One end of our pump controller's case needs a closing panel without any sockets.

The case is an aluminium box in two halves, 40 mm wide and 92 mm high at this end, with 2 mm outer corner radii. From the middle of the end face, four M2.5 threads lie at ±16.5 mm across and ±42.5 mm in height, two in each half. They are 8 mm deep. The panel has to hold the halves together and in line.

It also keeps the circuit board in place. The board slides in slots along the case and is 0.4 mm shorter than it.

The pump may be lifted by its case, with up to 88 N. Four screws hold each half, two at either end. The unit stands indoors on a bench or machine, where hands and cables brush past it. Order 1,000 a year.

This can stay a flat plate: 40 × 92 mm with 2 mm corners, so its edges follow the case. It is cut by laser from 5052 sheet and needs no bending.

Four countersunk holes take M2.5 screws. The cones centre the panel on the threads and so pull the two halves into line. The heads sink below the surface, where hands and cables don't catch on them.

The thickness follows from the countersinks. They are 5.5 mm wide over a 2.9 mm hole, so at 90° they go 1.3 mm deep. In 2 mm sheet that leaves 0.7 mm of straight hole under the head; 1 mm sheet would be cut right through.

With 88 N at one corner, a single screw may take nearly all of it, which is only 88/3.4 = 26 MPa. The plain inner face stops the board, which can move 0.4 mm at most.

CAD program (CadQuery, mm):

```python
"""Rear panel."""

import cadquery as cq

CASE_W = 40
CASE_H = 92
CORNER_R = 2
PANEL_T = 2
PORT_IN = 3.5
SUNK = {2.5: (2.9, 5.5, 4.7), 4: (4.5, 8.4, 7.5)}  # clearance hole, countersink and head of DIN 965
CORNER_GRID = (CASE_W - 2 * PORT_IN, CASE_H - 2 * PORT_IN)

hole_d, sink_d, _ = SUNK[2.5]

result = (
    cq.Workplane("XY")
    .box(CASE_W, CASE_H, PANEL_T, centered=(True, True, False))
    .edges("|Z")
    .fillet(CORNER_R)
    .faces(">Z")
    .workplane(origin=(0, 0, PANEL_T))
    .rarray(*CORNER_GRID, 2, 2)
    .cskHole(hole_d, sink_d, 90)
)
```
